A racing quadcopter's pilot camera hangs in a tilting ring, and this bracket carries the ring under the nose of the upper deck.

- Datum: the deck's underside, at the middle of the hinge.
- The deck is 1.2 mm thick, with two 1.7 mm holes at 10.3 mm to each side.
- The hinge axis runs crosswise, 6 mm below. Its screw is M1.6.
- The ring has two lugs of 2.25 mm radius, 10 mm wide over both, with a 2.9 mm gap between them. The screw pinches them on the bracket with about 100 N.
- The hinge slips at about 90 N mm when the lens is pushed, 12.4 mm from the axis. The bracket must not yield.
- Room: 2.6 mm ahead of the axis to the deck's edge, and 3.6 mm behind it to rubber parts.
- Outdoors, damp and frost.
- 3,000 a year.

The ring needs something to pinch, so a tongue 2.8 mm wide stands in its 2.9 mm gap and slips in by hand. The tongue is 4.2 mm across, with a 1.8 mm hole for the screw. The 100 N pinch puts about 9 MPa on its faces.

PA6-GF30 is moulded, because the glass limits creep under that steady pinch. The mould parts on the face against the deck, with 1° of draft on all but the short tongue and the screw holes, and a side pin for the pivot hole.

A block 3.45 mm deep carries the tongue and stays 0.3 mm clear of the lugs. It is cored from the hidden side to avoid a thick lump.

Bars of 4.5 x 1.2 mm run out to two bosses. The hinge slips at a push of 90 / 12.4 = 7.3 N on the lens. The middle of the bars lies 5.4 mm above the axis, so the push adds to their twist: 90 + 7.3 x 5.4 = 129 N mm. Each bar takes half: 65 / (0.28 x 4.5 x 1.2²) = 36 MPa in shear, within the 60 MPa or so that the damp material carries.

The bosses are 2.8 mm deep, so 4 mm thread-forming screws through the deck use their whole depth.

The model, in build123d:

```python
"""Hinge bracket. A bar with two screw bosses, a block and the hinge's tongue; z = 0 lies against the top plate."""

from math import radians, tan
from build123d import *

def both_sides(*places):
    return [(side * x, y) for x, y in places for side in (-1, 1)]


HINGE_DROP = 6
DRAFT = 1
RING_DEPTH = 4.5
TONGUE_W = 2.8
TONGUE_D = 4.2
KNUCKLE_GAP = 0.3
PIVOT_CLEAR = 1.8
BRACKET_W, BRACKET_T, BRACKET_PITCH, EAR_H, BLOCK_L = 4.5, 1.2, 20.6, 2.8, 8.6
BLOCK_BLEND, TONGUE_BLEND, POCKET_BLEND, EAR_R = 0.4, 0.15, 0.5, 0.6
BLOCK_H = HINGE_DROP - RING_DEPTH / 2 - KNUCKLE_GAP
POCKET_L, POCKET_W, POCKET_H = 5.6, 1.6, 2.5  # cores out the block
BRACKET_PILOT = 1.2


def outline(half):
    """A face that is symmetric about the y axis, from the rounded corners of its right half."""
    corners = [*half, *[(-x, y, r) for x, y, r in reversed(half) if x]]
    with BuildSketch() as face:
        Polygon(*[(x, y) for x, y, _ in corners], align=None)
        for x, y, r in corners:
            if r:
                fillet(face.vertices().sort_by_distance((x, y, 0))[0], r)
    return face.sketch


down = Plane.XY.rotated((180, 0, 0))
bosses = both_sides((BRACKET_PITCH / 2, 0))
end, block, lean = (BRACKET_PITCH + BRACKET_W) / 2, BLOCK_L / 2, (BLOCK_H - BRACKET_T) * tan(radians(DRAFT))
with BuildPart() as boss:
    with BuildSketch(down):
        Circle(BRACKET_W / 2)
    extrude(amount=EAR_H, taper=DRAFT)
    fillet(boss.edges().sort_by(Axis.Z)[0], EAR_R)
with BuildPart() as bracket:
    with BuildSketch(down):
        SlotCenterToCenter(BRACKET_PITCH, BRACKET_W)
    extrude(amount=BLOCK_H, taper=DRAFT)
    with BuildSketch(Plane.XZ):
        add(outline([(block - lean, -BLOCK_H, 0), (block, -BRACKET_T, BLOCK_BLEND), (end, -BRACKET_T, 0), (end, 0, 0)]))
    extrude(amount=BRACKET_W, both=True, mode=Mode.INTERSECT)
    with Locations(*bosses):
        add(boss.part)
    with BuildSketch(Plane.YZ):
        with Locations((0, -HINGE_DROP)):
            Circle(TONGUE_D / 2)
            Rectangle(TONGUE_D, HINGE_DROP - BLOCK_H, align=(Align.CENTER, Align.MIN))
            Circle(PIVOT_CLEAR / 2, mode=Mode.SUBTRACT)
    extrude(amount=TONGUE_W / 2, both=True)
    roots = bracket.edges().filter_by(Axis.Y).filter_by_position(Axis.X, -TONGUE_W, TONGUE_W)
    fillet(roots, TONGUE_BLEND)
    with BuildSketch(down):
        SlotOverall(POCKET_L, POCKET_W)
    extrude(amount=POCKET_H, taper=DRAFT, mode=Mode.SUBTRACT)
    fillet(bracket.edges(Select.LAST).group_by(Axis.Z)[0], POCKET_BLEND)
    with Locations(*bosses):
        Hole(BRACKET_PILOT / 2)

result = bracket.part
```
